- Turns a robot arm's upper arm: takes torque from a servo horn at the shoulder and carries the elbow.
- Datum: shoulder axis, x toward the elbow; mm.
- Horn: hub 7 across, two opposite arms reaching 16.5, a 2.2 mm tapping screw in each at 12.5. The bar sits round the hub. The servo's boss ends 3.6 below the arms.
- Elbow: an M3 pivot screw at x 80 ends in this bar; other links turn on it.
- Cross web, 3 thick, on the centre line: tabs at x 22.7 to 27.9 and 62.2 to 70.2, and an M3 screw into its edge at x 36.
- Behind the shoulder the frame leaves a radius of 17.9.
- Load: 0.15 N·m at stall. The bar's weight counts, since the servo lifts it.
- Quantity: 3,000 a year.

A light flat lever is wanted, no more than 3.6 mm thick at the horn. 3 mm acrylic, cut by laser, fits under the horn's arms.

Using both horn arms turns the torque into a couple: 0.15 / 0.025 = 6 N on each screw. That needs a tail behind the shoulder. It is 7.8 mm wide and ends 17.4 mm from the axis, 0.5 mm inside the room given. The screw slots are 6.6 mm long, so the screws' exact radius doesn't matter.

The hub is 16 mm across, with a 7.2 mm hole. The bar is 12 mm wide, which leaves 4.4 mm of sheet on each side of the web's 3.2 mm slots. At the horn slot the stress at stall is only 150 / 71 = 2 MPa.

The elbow screw forms its thread in a 2.6 mm hole, which saves a nut where other links pass. The web's screw has a 3.2 mm clearance hole.

The model, in OpenSCAD:

```openscad
// Driven bar.

$fn = 96;

T = 3;  // measured for each batch of sheet, which may be 2.8 to 3.2; slots and planes follow it
PLAY = 0.2;  // of a tab in its slot, and between plates that turn on each other
CLEAR = 3.2;  // an M3 screw turns freely
PILOT = 2.6;  // an M3 screw forms its own thread
HORN_D = 7;
HORN_SCREW_R = 12.5;
HORN_SLOT_L = 6.6;
HORN_SLOT_W = 2.4;
LINK = 80;
BAR_W = 12;
HUB_D = 16;
HUB_FILLET = 5;
LEVER_W = 7.8;
LEVER_TAIL = 13.5;
WEB_END = 70.2;
WEB_TABS = [[22.7, 27.9], [62.2, WEB_END]];
WEB_SCREW = 36;

// The slot for a tab of that section.
module tab_slot(x0, x1, y0, y1) {
    translate([(x0 + x1) / 2, (y0 + y1) / 2])
        square([abs(x1 - x0) + PLAY, abs(y1 - y0) + PLAY], center = true);
}

// Hole for the horn's hub, and a slot for each of its pointed screws.
module horn_seat(angles, play = PLAY) {
    circle(d = HORN_D + play);
    for (angle = angles)
        rotate(angle)
            strip(HORN_SCREW_R - (HORN_SLOT_L - HORN_SLOT_W) / 2,
                  HORN_SCREW_R + (HORN_SLOT_L - HORN_SLOT_W) / 2,
                  HORN_SLOT_W);
}

module strip(start, end, width) {
    hull()
        for (x = [start, end])
            translate([x, 0])
                circle(d = width);
}

module web_openings() {
    for (tab = WEB_TABS)
        tab_slot(tab[0], tab[1], -T / 2, T / 2);
    translate([WEB_SCREW, 0])
        circle(d = CLEAR);
}

module outline() {
    // The tail's edges run into the hub with a fillet.
    offset(r = -HUB_FILLET)
        offset(delta = HUB_FILLET)
            union() {
                circle(d = HUB_D);
                strip(-LEVER_TAIL, 0, LEVER_W);
            }
    strip(0, LINK, BAR_W);
}

linear_extrude(height = T)
    difference() {
        outline();
        horn_seat([0, 180]);
        web_openings();
        translate([LINK, 0])
            circle(d = PILOT);
    }
```
